Air hoses from a control cabinet plug in at the three base corners of a motion platform. Each corner needs a mount for six bulkhead unions, three for each of two legs. Three a year.

Datum: the corner's line of symmetry, on the bars' tops; y inward, z up.

- Two 40 mm bars run away from the corner at 60° to each other. Their top slots take M8 screws, and on the line y = 0 they cross x = ±117.8.
- The floor is 40 mm below the datum.
- Unions: four for 8 mm tube (M16 × 1, 19 mm across flats) and two for 4 mm tube (M12 × 1, 15 mm across flats). Their axes are level and point out of the corner. The 4 mm one lies between its leg's other two.
- Between the bars, 210 mm is free at y = 18.
- Above the bars, keep below 10 mm, and no further out than y = -12: beyond it, at x = ±33.5, the threaded ends of the legs' joints come down to 0.8 mm above the bars' tops.
- Load: 100 N along a tube, by hand.

The unions need an upright wall between the bars, and the screws need a level one on top. One piece of 3 mm 5052-H32 sheet, laser-cut and folded once, gives both. This alloy takes the 3 mm inside radius without cracking.

The strap is 24 mm wide with round ends and has two 9 mm holes 235.6 mm apart, over the bars' slots. Its outer edge clears the joints' threaded ends by 3 mm. From its inner edge a flange, 164 mm wide, drops to 36 mm below the bars' tops, 4 mm off the floor.

The union holes lie 21 mm down, at 14, 40 and 66 mm either side of the middle: 16.3, 12.3 and 16.3 mm. At 26 mm spacing the 19 and 15 mm hexagons leave over 6 mm between their corners. A 100 N push on a tube bends the flange with 100 × 22.5 = 2.3 N m, about 9 MPa over its width. The strap's 24 × 3 mm ends carry it to the screws in twist: about 34 MPa of shear if one end took it all, where the alloy yields at about 90.

CAD program (CadQuery, mm):

```python
"""Hose plate. A strap across two bars, with a flange folded down between them for the bulkhead unions."""

import math
import cadquery as cq

BAR_RADIUS = 328  # middle of the frame to a bar's centre line
ANGLE_MITRE = 30  # half the angle between the two bars, in plan
BOLT_HOLE = 9
TUBE, TUBE_GRIP, PILOT_TUBE, PILOT_GRIP = 8, 18.5, 4, 14  # outside diameter, and how far it is pushed in
STRAP, STRAP_WIDTH, STRAP_RADIUS, STRAP_BEND = 3, 24, 452, 3
APRON_WIDTH, APRON_DROP, UNION_DROP = 164, 36, 21  # the strap's flange, and its holes, below the bars' tops
UNIONS = {"rear": (14, TUBE), "pilot": (40, PILOT_TUBE), "front": (66, TUBE)}  # each leg's three: place and tube
UNION_SIZES = {TUBE: (16, 19, TUBE_GRIP), PILOT_TUBE: (12, 15, PILOT_GRIP)}  # thread x 1, across flats, grip
UNION_PLAY = 0.3
APRON_Y = STRAP_WIDTH / 2 + STRAP_BEND


def slot_x(y):
    """Where the centre line of the bar to the right of a corner crosses the line y; the corner lies at -y. Here y counts from the middle of the frame, 452 inward of the strap's own y = 0."""
    return (BAR_RADIUS + y * math.sin(math.radians(ANGLE_MITRE))) / math.cos(math.radians(ANGLE_MITRE))


STRAP_SPAN = 2 * slot_x(-STRAP_RADIUS)
UNION_HOLES = [(side * x, UNION_SIZES[tube][0] + UNION_PLAY) for side in (1, -1) for x, tube in UNIONS.values()]  # x, diameter


def bend_point(radius, angle):
    """A point of the bend in the YZ plane, the angle counted from +y."""
    a = math.radians(angle)
    return STRAP_WIDTH / 2 + radius * math.cos(a), -STRAP_BEND + radius * math.sin(a)


strap = (
    cq.Workplane("XY")
    .slot2D(STRAP_SPAN + STRAP_WIDTH, STRAP_WIDTH)
    .rarray(STRAP_SPAN, 1, 2, 1)
    .circle(BOLT_HOLE / 2)
    .extrude(STRAP)
)

apron = (
    cq.Workplane("YZ")
    .moveTo(APRON_Y, -APRON_DROP)
    .lineTo(APRON_Y, -STRAP_BEND)
    .threePointArc(bend_point(STRAP_BEND, 45), (STRAP_WIDTH / 2, 0))
    .lineTo(STRAP_WIDTH / 2, STRAP)
    .threePointArc(bend_point(STRAP_BEND + STRAP, 45), (APRON_Y + STRAP, -STRAP_BEND))
    .lineTo(APRON_Y + STRAP, -APRON_DROP)
    .close()
    .extrude(APRON_WIDTH / 2, both=True)
)

plate = strap.union(apron)
for x, d in UNION_HOLES:
    plate = plate.copyWorkplane(cq.Workplane("XZ", origin=(x, APRON_Y, -UNION_DROP))).hole(d, STRAP)

result = plate
```
